- Closes a two-lever hand clamp by pushing its handles apart.
- Datum: pivot axis. The inner face of each lever's back lies 24 mm from it, sloping 10° away from the middle plane toward the handle when shut.
- Opening turns the levers 23° toward each other on the handle side.
- Room along the axis: 29.2 mm between ears. A 19 mm core fills the middle.
- Shut, the jaws must press with at least 30 N, 73 mm from the pivot. Fully open, the hand may need at most 90 N, 99 mm from it.
- On one back, screw ends stand 3 mm proud, 28 mm from the pivot and 10.25 mm off centre.
- Rain and solvents, opened many times a day.
- 6,000 a year.

The force must start high and rise little, so the spring is soft and wound up well beforehand. Wire of 4.2 mm, fitted in 5.4 turns at 25 mm mean diameter, gives about 106 Nmm per degree. With 35° of preload the shut jaws get 106 × 35 / 73 = 51 N, and full opening takes 106 × 58 / 99 = 62 N. Both leave room for scatter in coiling.

The wire sees 6,150 / 7.27 = 850 MPa when open, and 970 MPa on the inside of the coil. Stainless spring wire, type 301, has a strength of 1,550 MPa and needs no coating.

Opening winds the coil tighter, the direction that suits a coiled wire. Its bore then falls from 20.8 to 20.5 mm, still clear of the core. Fitted at a pitch of 4.4 mm, the coil is 28 mm long.

The straight legs, 60 mm long, touch the backs only at their ends, about 57 mm along, and so stay clear of the screw ends. The spring is coiled, stress relieved and preset. Fitted, jaws shut, its legs stand 38° apart. Coiled to that shape it would have no preload and press the shut jaws with 0 N, not the 30 N needed. So after presetting the free legs stand 38 + 35 = 73° apart, with 5.3 turns at 25.5 mm mean diameter. The program draws this free shape.

CAD program (CadQuery, mm):

```python
"""Spring in its free shape, after presetting; fitted with the jaws shut, it is wound up by 35 degrees."""

from math import asin, atan2, cos, degrees, hypot, radians, sin
import cadquery as cq

SHEET = 2
SLOPE = 10  # of each back to the middle plane, jaws shut
PIVOT_H = 26
WIRE = 4.2
SPRING_R = 12.5  # as fitted, jaws shut
SPRING_PITCH = 4.4  # as fitted, jaws shut
SPRING_TURNS = 5
SPRING_LEG = 60
PRELOAD = 35  # degrees from the free shape to the shut jaws

# The wire's centre line about the pivot (lower leg, coil, upper leg).
# Fitted, each leg's end bears on a back; free, the legs stand wider apart by the preload.
outside = SPRING_R + WIRE / 2
spread = SLOPE + degrees(asin((PIVOT_H - SHEET) / hypot(SPRING_LEG, outside)) - atan2(outside, SPRING_LEG))
spread += PRELOAD / 2
wrap = 360 * SPRING_TURNS + 180 - 2 * spread
slack = (wrap + PRELOAD) / wrap  # the same wire in fewer turns makes a wider coil
pitch, radius = SPRING_PITCH * slack, SPRING_R * slack
height = pitch * wrap / 360
coil = cq.Wire.makeHelix(
    pitch, height, radius, center=cq.Vector(0, 0, -height / 2), lefthand=True
).rotate(cq.Vector(0, 0, 0), cq.Vector(0, 0, 1), -90 - spread)
lower, upper = (
    cq.Vector(cos(radians(side * spread)), sin(radians(side * spread)), 0) for side in (-1, 1)
)
start, end = coil.startPoint(), coil.endPoint()

lower_leg = (
    cq.Workplane(cq.Plane(start + lower * SPRING_LEG, normal=lower * -1))
    .circle(WIRE / 2)
    .extrude(SPRING_LEG)
)
turns = (
    cq.Workplane(cq.Plane(start, normal=lower * -1))
    .circle(WIRE / 2)
    .sweep(coil, isFrenet=True)
)
upper_leg = cq.Workplane(cq.Plane(end, normal=upper)).circle(WIRE / 2).extrude(SPRING_LEG)

result = lower_leg.union(turns).union(upper_leg)
```
